We need the lower front skin of a mobile robot's cabinet. Measure x from the centre plane, to the right as seen from the front, y forward from the cabinet's middle and z from the floor.

- Outside: 1,000 mm wide, front at y = 750, corners of 80 mm radius to line up with the skin above. It runs from z = 45 to z = 320, where it meets that skin behind y = 638 and a slot's floor sheet in front.
- Frame posts, 40 mm square, at x = ±478.5 with front faces at y = 570. M6 screws come forward through them at z = 130.
- A plastic charging block sits outside. Its M6 screws at x = ±107, z = 222 pass into a steel bar on the frame, which takes the charger's push. Live 12 mm sleeves pass at x = 0, z = 184 and 260.
- A rubber safety edge is glued round it at z = 88; its 4 mm lead enters at x = −100.
- An M4 earthing stud on each side, y = 660, z = 62.

Sixty a year; expect knocks and wet mopping.

The charger's push goes into the bar behind, so this is a skin and not a structure. I take 1.5 mm DC01, laser cut flat with all its holes, then formed, welded to its neighbours above and powder coated against mop water.

The 80 mm corners are rolled, since a press brake's punch would leave a crease. The rear edges are folded inward on the brake to 34 mm flanges that lie on the posts. Each has an 8.75 mm hole for an M6 clinch nut at z = 130, so the screws come from inside and none shows.

The block's screws get 7.6 mm holes, 1 mm over the usual clearance, because the bar is welded to the frame and the skin must find it. The live sleeves pass 30 mm holes, which keep 9 mm of air all round. The lead has an 8 mm hole and the earthing studs 4.5 mm. Powder insulates, so a 12 mm ring round each stud is masked on the inside and stays bare steel for the earth lead. Cut edges are broken 0.3 mm for the hands that fit it.

The model, in build123d:

```python
"""Front skirt. The front faces -y here: y is the brief's with its sign changed, x and z are the brief's own."""

import math
from build123d import *

CLEAR = {3: 3.4, 4: 4.5, 5: 5.5, 6: 6.6, 8: 9, 10: 11, 12: 13.5, 16: 17.5}  # ISO 273 medium
EDGE_BREAK = 0.3  # on cut edges that a hand meets
WIDTH = 1000
LENGTH = 1500
CORNER = 80
SKIRT = 45
SKIN = 1.5
SEAM = 570
RETURN = 34
RECESS_Z, RECESS_H, RECESS_Y = 320, 90, 638
EDGE_Z = 88
SHELL_BOLT_Z, SHELL_BOLT_IN = (130, 450, 680, 960), 21.5
BLOCK_Z = 222
BLOCK_BOLT_X = 107
STRIP_Z = 38
STUD_HOLE = 30
EARTH_STUD = (-660, 62)
REAR_RISER = (100, 610)


def trace(points, closed=True):
    """Lines and arcs through points (u, v) or (u, v, corner), as (start, end, centre or None). corner: a radius, or a chamfer if negative."""
    stops = []
    for k, (u, v, *corner) in enumerate(points):
        p = Vector(u, v)
        if not corner or not corner[0] or (not closed and k in (0, len(points) - 1)):
            stops.append((p, p, None))
            continue
        a, b = ((Vector(*points[j % len(points)][:2]) - p).normalized() for j in (k - 1, k + 1))
        half = math.radians(a.get_angle(b)) / 2
        run = corner[0] / math.tan(half) if corner[0] > 0 else -corner[0]
        stops.append((p + a * run, p + b * run, p + (a + b).normalized() * (corner[0] / math.sin(half)) if corner[0] > 0 else None))
    steps = []
    for stop, after in zip(stops, stops[1:] + [stops[0] if closed else None]):
        steps += [stop] + ([(stop[1], after[0], None)] if after else [])
    return [step for step in steps if (step[1] - step[0]).length > 1e-6]


def outline(points, plane=Plane.XY):
    """The face inside trace(points), on a plane."""
    edges = [Edge.make_three_point_arc(a, c + ((a + b) / 2 - c).normalized() * (a - c).length, b) if c else Edge.make_line(a, b) for a, b, c in trace(points)]
    return plane.from_local_coords(Face(Wire(edges)))


def rod(d, z0, z1, places=((0, 0),), plane=Plane.XY, mode=Mode.ADD):
    """Round bars along the plane's z axis, in the part being built."""
    with Locations(*[plane.location * Pos(u, v, (z0 + z1) / 2) for u, v in places]):
        Cylinder(d / 2, abs(z1 - z0), mode=mode)


def drill(d, z0, z1, places=((0, 0),), plane=Plane.XY):
    rod(d, z0, z1, places, plane, Mode.SUBTRACT)


def slab(w, l, z0, z1, places=((0, 0),), r=0, plane=Plane.XY, mode=Mode.ADD):
    """Blocks w by l with upright corners of radius r, in the part being built."""
    faces = [outline([(u + s * w / 2, v + t * l / 2, r) for s, t in ((-1, -1), (1, -1), (1, 1), (-1, 1))], plane.offset(min(z0, z1))) for u, v in places]
    extrude(faces, abs(z1 - z0), dir=plane.z_dir, mode=mode)


FRONT = Plane((0, -LENGTH / 2, 0), (1, 0, 0), (0, -1, 0))  # the outside of the front shell
SHELL_BOLTS = [(s * (WIDTH / 2 - SHELL_BOLT_IN), z) for s in (-1, 1) for z in SHELL_BOLT_Z]
EDGE_LEAD = (-REAR_RISER[0], EDGE_Z)
BLOCK_BOLTS = [(s * BLOCK_BOLT_X, 0) for s in (-1, 1)]
STRIPS = [(0, s * STRIP_Z) for s in (-1, 1)]
CLINCH_HOLE = 8.75


def end_shell(z0, z1, holes=()):
    """Wraps one end of the cabinet; its return flanges are screwed to the corner posts from inside."""
    def face(t):
        x, y, corner, bend = WIDTH / 2 - t, LENGTH / 2 - t, CORNER - t, 2 * SKIN - t
        return [(RETURN - WIDTH / 2, -SEAM - t), (-x, -SEAM - t, bend), (-x, -y, corner), (x, -y, corner), (x, -SEAM - t, bend), (WIDTH / 2 - RETURN, -SEAM - t)]
    with BuildPart() as shell:
        extrude(outline(face(0) + face(SKIN)[::-1], Plane.XY.offset(z0)), z1 - z0, dir=(0, 0, 1))
        slab(2 * WIDTH, LENGTH - 2 * RECESS_Y, RECESS_Z, RECESS_Z + RECESS_H, [(0, -LENGTH / 2)], mode=Mode.SUBTRACT)
        cut = shell.faces().filter_by(lambda f: f.area < SKIN * f.outer_wire().length)  # the sheet's narrow faces
        chamfer([edge for face in cut for edge in face.edges() if abs(edge.length - SKIN) > 0.01], EDGE_BREAK)
        drill(CLINCH_HOLE, SEAM - 1, SEAM + SKIN + 1, SHELL_BOLTS, Plane.XZ)
        drill(CLEAR[4], -WIDTH, WIDTH, [EARTH_STUD], Plane.YZ)
        for d, places in holes:
            drill(d, 0, -SKIN, places, FRONT)
    return shell.part


REAR_SKIRT = (SKIRT, RECESS_Z, [(8, [EDGE_LEAD])])
FRONT_SKIRT = (SKIRT, RECESS_Z, [*REAR_SKIRT[2], (CLEAR[6] + 1, [(x, BLOCK_Z) for x, _ in BLOCK_BOLTS]), (STUD_HOLE, [(0, BLOCK_Z + z) for _, z in STRIPS])])

result = end_shell(*FRONT_SKIRT)
```
